Inside a sealed solar box, one plate carries all the electrical gear, about 1 kg, and takes hand pulls of 50 N. From the centre of its front face, in mm with Y up, it is screwed to the box at (0, ±80) with 4.2 screws and propped from behind at X ±55, Y −45, −2.5 and 45.5, with its back 3 behind the front face; the box leaves 146 × 198 of room and 13.5 free behind the plate. Bosses 10.4 across stand in the corners at (±64, ±91), and a stiff 16 mm² lead must pass to the back at the right edge near Y −25, run up behind the plate and come forward again at the top right corner, beside the boss. A rail fixes at (±50, 21.5) and a terminal block at (−42, −41) and (1, −41), all with 4.2 tapping screws 16 long. The yearly need is 30,000.

The worst load is a pull of 50 N at the rail's end, 70 mm off centre. Levering on the far props, it puts 50 x (1 + 70 / 55) = 114 N on the screws and bends the plate with 114 x 160 / 4 = about 4,600 N mm. Four upright ribs, 1.8 mm thick and 12 high, take that at just under 30 MPa even without the plate's help, which ABS stands for a short pull. They leave 1.5 mm to the floor of the box.

I mould the plate 130 x 180 x 3 mm in flame-retardant ABS, as a grid of 3 mm square holes at 5 mm pitch. The ribs stand on the 2 mm webs between the holes. The grid stays solid round the screws and at the centre, where the sprue enters. Three cross ribs stiffen the plate behind the rail, and the middle one ties the rail's screw bosses to the uprights. These bosses are as deep as the ribs, so the 16 mm screws find thread along most of their length.

Corner notches of 18 mm radius clear the box's bosses, and the top right one also leaves room for the lead to come forward beside its boss. A notch of 17 mm radius in the right edge lets the lead through to the back.

The model, in build123d:

```python
"""Mounting plate."""

from math import dist
from build123d import *

RIB_DRAFT = 0.5
FOOT_X = 64
FOOT_Y = 91
PLATE_W = 130
PLATE_H = 180
PLATE_T = 3
PLATE_NOTCH = 18
GRID, GRID_HOLE = 5, 3
LEAD_NOTCH, LEAD_NOTCH_R = (PLATE_W / 2, -25), 17  # the negative link dives behind the plate here
PLATE_SCREWS = [(0, 80), (0, -80)]
PILOT = 3.4
BOSS = 8.4
RAIL_Y = 21.5
RAIL_PITCH = 25
RAIL_SCREWS = [(x * 2 * RAIL_PITCH, RAIL_Y) for x in (-1, 1)]
RIB_T, RIB_END, RIB_H, SPINE_RIBS, CROSS_RIBS = 1.8, 72.5, 12, (-12.5, -7.5, 7.5, 12.5), (12.5, 22.5, 32.5)  # on the plate's back
BLOCK_X = -20.5
BLOCK_Y = -29.5
EAR_X = 21.5
EAR_Y = -11.5
BLOCK_SCREWS = [(BLOCK_X + s * EAR_X, BLOCK_Y + EAR_Y) for s in (-1, 1)]
CUT = Mode.SUBTRACT


def pull(amount, mode=Mode.ADD, angle=RIB_DRAFT):
    """Extrudes the last sketch with draft: it narrows as it goes."""
    plane = BuildPart._get_context().pending_face_planes[0]
    neutral = Plane(plane.origin, z_dir=plane.z_dir * amount)
    for solid in extrude(amount=amount, dir=plane.z_dir, mode=Mode.PRIVATE).solids():
        sides = [f for f in solid.faces() if abs(f.normal_at().dot(neutral.z_dir)) < 0.01]
        add(solid.draft(sides, neutral, angle), mode=mode)


def level(z):
    return Plane.XY.offset(z)


FEET = [(x, y) for x in (-FOOT_X, FOOT_X) for y in (-FOOT_Y, FOOT_Y)]

pilots = RAIL_SCREWS + BLOCK_SCREWS
cells = [(p.position.X, p.position.Y) for p in GridLocations(GRID, GRID, PLATE_W // GRID - 1, PLATE_H // GRID - 1)]
cells = [c for c in cells if min(dist(c, p) for p in FEET) > PLATE_NOTCH + 3.5 and min(dist(c, p) for p in [(0, 0), *PLATE_SCREWS]) > 6
         and min(dist(c, p) for p in pilots) > 6.5 and dist(c, LEAD_NOTCH) > LEAD_NOTCH_R + 3.5]
with BuildPart() as plate:
    with BuildSketch() as outline:
        Rectangle(PLATE_W, PLATE_H)
        with Locations(*FEET):
            Circle(PLATE_NOTCH, mode=CUT)
        with Locations(LEAD_NOTCH):
            Circle(LEAD_NOTCH_R, mode=CUT)
        fillet(outline.vertices(), 1)
        with Locations(*PLATE_SCREWS):
            Circle(2.5, mode=CUT)
    extrude(amount=-PLATE_T)
    with BuildSketch(level(-PLATE_T)):  # bosses for the rail and the block, and ribs from the rail to both screws
        with Locations(*pilots):
            Circle(BOSS / 2)
        with Locations(*[(x, 0) for x in SPINE_RIBS]):
            Rectangle(RIB_T, 2 * RIB_END + RIB_T)
        with GridLocations(0, 2 * RIB_END, 1, 2):
            Rectangle(2 * SPINE_RIBS[-1], RIB_T)
        with Locations(*[(0, y) for y in CROSS_RIBS]):
            Rectangle(2 * RAIL_SCREWS[1][0], RIB_T)
    pull(-RIB_H)
    with BuildSketch():
        with Locations(*pilots):
            Circle(PILOT / 2)
    pull(-PLATE_T - RIB_H, CUT)
    with Locations(*cells):
        Box(GRID_HOLE, GRID_HOLE, 3 * PLATE_T, mode=CUT)

result = plate.part
```
